The base holds a 113 kg painting robot to the booth's floor and is the lowest room of its pressurised housing. Floor is z = 0, the swivel axis x = y = 0, x forward.

- Anchors: four M16 on a 280 mm square.
- Swivel reducer: fixed face Ø130 at z = 148, eight M10 threads on Ø104, screwed from below. Its turning case is Ø181.
- Lip seal: Ø280 outside, 8 wide, from z = 197 to 205.
- Cable tube on the axis: Ø44 spigot, Ø56 flange.
- Stop pin: Ø22 at x = 104.5, free to bend above z = 127. The blade that strikes it reaches down to z = 177.
- Cable entry plate: 206 × 176 mm, at x = −171.
- Bottom closing plate: Ø254, 3 thick.
- Under the reducer's floor, on y = 0: harness bracket on two M4 at x = −44 and −56, grease plug M6 at x = 36.
- Earth: two M6 screws in the rear face, at y = 20 and 50, z = 13.
- Home mark: Ø3 pit in the side, 60° from x toward y, at z = 194, in line with the turret's.

Loads are 0.9 kN m of tilt, 0.6 kN m of twist, and 1.6 kN m about the axis when the pin bends. Solvent and overspray outside. 300 a year.

This piece never moves, so weight matters less than stiffness and price: cast iron, sand cast foot down over one core.

Tilt puts 0.9 / 0.28 = 3.2 kN on a pair of anchors, which a 330 mm square foot, 22 thick, spreads. The walls are 9 mm with 1.2° of draft. A well takes the reducer. Its floor measures Ø190, clear of the turning Ø181 case, and a 3 mm deep Ø130 seat centres the fixed face. Under the M10 heads the floor is 12 mm thick.

The pin stands in a reamed socket 45 deep, in a boss that hangs from the roof. Above it a 26 × 68 mm pocket, longer in the direction of the blow, leaves the pin room to bend. The well's step stays as cast. At z = 176 it would clear the blade by only 1 mm, and sand casting can stray by more than that, so the step lies at z = 173, which gives the blade 4 mm and leaves the roof 15 mm thick. The rear is cut flat for the entry plate, round a 164 × 144 mm window. A Ø220 opening underneath lets a hand reach the reducer's screws.

The part in FreeCAD (millimetres):

```python
"""Base."""

import FreeCAD as App
import Part
from FreeCAD import Vector
from math import acos, atan2, cos, degrees, hypot, radians, sin, tan

DRAFT = 1.2
SPOT_FACE = 1
GASKET_GAP = 0.8
LEAD_IN = 0.5
CORD, CORD_GAP = 2, 1.5  # O-rings, squeezed by a quarter
PITCH = {3: 0.5, 4: 0.7, 5: 0.8, 6: 1.0, 8: 1.25, 10: 1.5, 12: 1.75, 16: 1.5, 25: 1.5}  # M16 and M25 are gland threads, EN 60423
TAP_DRILL = {3: 2.5, 4: 3.3, 5: 4.2, 6: 5.0, 8: 6.8, 10: 8.5, 12: 10.2, 16: 14.5, 25: 23.5}
CLEARANCE = {3: 3.4, 4: 4.5, 5: 5.5, 6: 6.6, 8: 9, 10: 11}
HEAD = {3: 5.5, 4: 7, 5: 8.5, 6: 10, 8: 13, 10: 16}  # ISO 4762
UP, DOWN, FRONT = Vector(0, 0, 1), Vector(0, 0, -1), Vector(1, 0, 0)


def face_x(x):
    return App.Placement(Vector(x, 0, 0), App.Rotation(Vector(1, 1, 1), 120))


def polar(r, angle, centre=(0, 0)):
    return centre[0] + r * cos(radians(angle)), centre[1] + r * sin(radians(angle))


def ring(d, count, z):
    """A bolt circle, half a step off the x axis."""
    return [Vector(*polar(d / 2, 180 / count + 360 * k / count), z) for k in range(count)]


def grid(us, vs):
    return [(u, v) for u in us for v in vs]


J1_OUTPUT_D, J1_LENGTH = 130, 48
J1_OUTPUT_BOLTS = (104, 8, 10)  # circle, count, thread
BASE_R, BASE_HEIGHT, BASE_WALL, BASE_CEILING = 154, 206, 9, 158
TAIL_X, TAIL_HALF = -171, 114
FOOT, FOOT_HEIGHT, ANCHOR_SQUARE = 330, 22, 280
DECK_UNDER, DECK_Z, WELL_STEP = 135, 151, 173  # the step stays as cast, 4 below the stop's blade
HATCH_D, HATCH_PLATE_D, HATCH_DEPTH, HATCH_PLATE = 220, 254, 10, 3
WINDOW_HALF, WINDOW_Z = 82, (42, 186)
ENTRY_PLATE = 10
STOP_RADIUS = 104.5
PIN_D = 22
PIN_ROOT = 127
PIN_SOCKET = 45
PIN_ROOM = (26, 68)
J1_SEAL = (260, 280, 8)
TUBE_FLANGE = 56
TUBE_SPIGOT = 44
BRACKET = 4
J1_MOUNT_Z = 196
J1_OUTPUT_Z = J1_MOUNT_Z - J1_LENGTH
J1_GRIP = 12


def outline(*corners):
    """A wire through corners (u, v) or (u, v, radius)."""
    points, turns = [Vector(c[0], c[1], 0) for c in corners], []
    for k, (corner, p) in enumerate(zip(corners, points)):
        if len(corner) == 2:
            turns.append([p])
            continue
        a, b = points[k - 1] - p, points[(k + 1) % len(points)] - p
        a.normalize()
        b.normalize()
        middle = a + b
        middle.normalize()
        half, r = acos(a.dot(b)) / 2, corner[2]
        turns.append([p + a * (r / tan(half)), p + middle * (r / sin(half) - r), p + b * (r / tan(half))])
    return closed(turns)


def closed(turns):
    """Points and three-point arcs, linked by lines."""
    edges = []
    for turn, after in zip(turns, turns[1:] + turns[:1]):
        if len(turn) == 3:
            edges.append(Part.Arc(*turn).toShape())
        if (turn[-1] - after[0]).Length > 1e-6:
            edges.append(Part.LineSegment(turn[-1], after[0]).toShape())
    return Part.Wire(edges)


def hull(*circles):
    """A taut band round circles (u, v, radius), given anticlockwise."""
    leave = [degrees(atan2(b[1] - a[1], b[0] - a[0]) - acos((a[2] - b[2]) / hypot(b[0] - a[0], b[1] - a[1]))) for a, b in zip(circles, circles[1:] + circles[:1])]
    return closed([[Vector(*polar(c[2], leave[k - 1] + (leave[k] - leave[k - 1]) % 360 * f, c), 0) for f in (0, 0.5, 1)] for k, c in enumerate(circles)])


def oblong(at, width, height, corner):
    return outline(*[(at[0] + u * width / 2, at[1] + v * height / 2, corner) for u, v in ((-1, -1), (1, -1), (1, 1), (-1, 1))])


def rounded(solid, height, edge):
    """Rounds the edges of the far face."""
    return solid.makeFillet(edge, [e for e in solid.Edges if e.CenterOfMass.z > height - 0.01])


def drafted(near, far, height, edge):
    """A solid drawn up from one wire to a smaller one, its far edge rounded."""
    solid = Part.makeLoft([near, far.translated(Vector(0, 0, height))], True, True)
    return rounded(solid, height, edge)


def prism(wire, height):
    return Part.Face(wire).extrude(Vector(0, 0, height))


def turned(*profile):
    """Revolves corners (radius, height) about the z axis."""
    wire = outline(*profile)
    wire.rotate(Vector(0, 0, 0), Vector(1, 0, 0), 90)
    return Part.Face(wire).revolve(Vector(0, 0, 0), Vector(0, 0, 1), 360)


def seat(z, d, depth):
    """A bored H7 recess with a lead-in, open upward at z."""
    r = d / 2
    return turned((0, z - depth), (r, z - depth), (r, z - LEAD_IN), (r + LEAD_IN, z), (0, z))


def drill(at, way, d, depth):
    return [Part.makeCylinder(d / 2, depth, p, way) for p in at]


def tapped(at, way, d, length, grip):
    """Threaded holes for screws whose heads bear `grip` off the mouths."""
    thread = round(length - grip + 1.5 * PITCH[d] + 0.05, 1)
    return drill(at, way, TAP_DRILL[d], thread + 2 * PITCH[d]) + drill(at, way, d, thread)


def base_plan(less=0, tail=0):
    corner = (TAIL_X + 9 + tail, TAIL_HALF - 16)
    return hull((0, 0, BASE_R - less), (*corner, 16 - less), (corner[0], -corner[1], 16 - less))


def base_outside():
    body = drafted(base_plan(), base_plan(BASE_HEIGHT * tan(radians(DRAFT))), BASE_HEIGHT, 4)
    inset = FOOT_HEIGHT * tan(radians(3))
    foot = drafted(oblong((0, 0), FOOT, FOOT, 25), oblong((0, 0), FOOT - 2 * inset, FOOT - 2 * inset, 25 - inset), FOOT_HEIGHT, 3)
    well = turned((0, DECK_Z), (95, DECK_Z, 5), (97, WELL_STEP, 3), (132, WELL_STEP, 5), (134, BASE_HEIGHT), (0, BASE_HEIGHT))  # the reducer's well
    return body.fuse(foot).removeSplitter().cut(well)


def base_room():
    height = BASE_CEILING - FOOT_HEIGHT - 2
    less = BASE_WALL + 0.5
    room = drafted(base_plan(less, 16), base_plan(less + height * tan(radians(DRAFT)), 16), height, 3)
    room.translate(Vector(0, 0, FOOT_HEIGHT + 2))
    room = room.cut(turned((0, DECK_UNDER), (105, DECK_UNDER, 10), (107, BASE_CEILING + 1), (0, BASE_CEILING + 1)))
    corners = [(PIN_ROOM[1] / 2 + 8, BASE_CEILING + 1), (PIN_ROOM[1] / 2 + 7, PIN_ROOT - 8, 8), (PIN_D + 2, PIN_ROOT - PIN_SOCKET - 12, 8)]
    boss = prism(outline(*[(-c[0], *c[1:]) for c in corners], *corners[::-1]), 70)  # holds the stop pin
    boss.Placement = face_x(STOP_RADIUS - PIN_D)
    room = room.cut(boss)
    hatch = Part.makeCylinder(HATCH_D / 2, FOOT_HEIGHT + 8, Vector(0, 0, -5))
    window = rounded(prism(oblong((0, sum(WINDOW_Z) / 2), 2 * WINDOW_HALF, WINDOW_Z[1] - WINDOW_Z[0], 10), 41), 41, 4)
    window = window.transformed(face_x(TAIL_X - 12).toMatrix())
    return room.fuse(hatch).removeSplitter().fuse(window).removeSplitter()


pin_room = prism(oblong((STOP_RADIUS, 0), *PIN_ROOM, 12), WELL_STEP - PIN_ROOT)
pin_room.translate(Vector(0, 0, PIN_ROOT))
flange_z = J1_OUTPUT_Z - 3
BASE_TOP_CUTS = [
    seat(BASE_HEIGHT, J1_SEAL[1], J1_SEAL[2] + 1),
    seat(DECK_Z, J1_OUTPUT_D, DECK_Z - J1_OUTPUT_Z),
    Part.makeCylinder((TUBE_FLANGE + 0.5) / 2, 3, Vector(0, 0, flange_z)),
    Part.makeCylinder((TUBE_SPIGOT + 2.8 * CORD) / 2, CORD_GAP, Vector(0, 0, flange_z - CORD_GAP)),
    seat(flange_z - CORD_GAP, TUBE_SPIGOT, flange_z - DECK_UNDER),
    pin_room,
    *drill([Vector(STOP_RADIUS, 0, PIN_ROOT)], DOWN, PIN_D, PIN_SOCKET),
    *drill(ring(*J1_OUTPUT_BOLTS[:2], J1_OUTPUT_Z), DOWN, CLEARANCE[J1_OUTPUT_BOLTS[2]], J1_GRIP)]

hatch_r = (HATCH_PLATE_D + 2) / 2
BASE_FOOT_CUTS = [
    turned((0, 0), (hatch_r + LEAD_IN, 0), (hatch_r, LEAD_IN), (hatch_r, HATCH_DEPTH), (0, HATCH_DEPTH)),
    *tapped(ring(238, 8, HATCH_DEPTH), UP, 5, 10, HATCH_PLATE + GASKET_GAP),
    *drill(ring(*J1_OUTPUT_BOLTS[:2], J1_OUTPUT_Z - J1_GRIP - SPOT_FACE), UP, HEAD[J1_OUTPUT_BOLTS[2]] + 1, SPOT_FACE),
    *drill([Vector(x, y, 0) for x, y in grid(*[(-ANCHOR_SQUARE / 2, ANCHOR_SQUARE / 2)] * 2)], UP, 18, FOOT_HEIGHT)]

entry_screws = [Vector(TAIL_X, y, z) for y, z in grid((-94, 94), (34, 114, 194)) + grid((0,), (34, 194))]
earth_screws = [Vector(TAIL_X, y, z) for y, z in grid((20, 50), (13,))]
bracket_screws = [Vector(x, y, DECK_UNDER) for x, y in grid((-44, -56), (0,))]
outward = Vector(*polar(1, 60), 0)
home_mark = outward * (BASE_R - 4.2 + 1) + Vector(0, 0, BASE_HEIGHT - 12)
BASE_HOLES = [
    *tapped(entry_screws, FRONT, 5, 20, ENTRY_PLATE + GASKET_GAP),
    *tapped(earth_screws, FRONT, 6, 12, 1),
    *tapped(bracket_screws, UP, 4, 10, BRACKET),
    *drill([Vector(36, 0, DECK_UNDER)], UP, 6, J1_OUTPUT_Z - DECK_UNDER),  # grease inlet, tapped through
    *drill([home_mark], outward * -1, 3, 4)]

part = base_outside().cut(base_room())
part = part.cut(Part.makeBox(20, 400, 300, Vector(TAIL_X - 20, -200, -50)))
for tool in BASE_TOP_CUTS + BASE_FOOT_CUTS + BASE_HOLES:
    part = part.cut(tool)

result = part.removeSplitter()
Part.show(result)
```
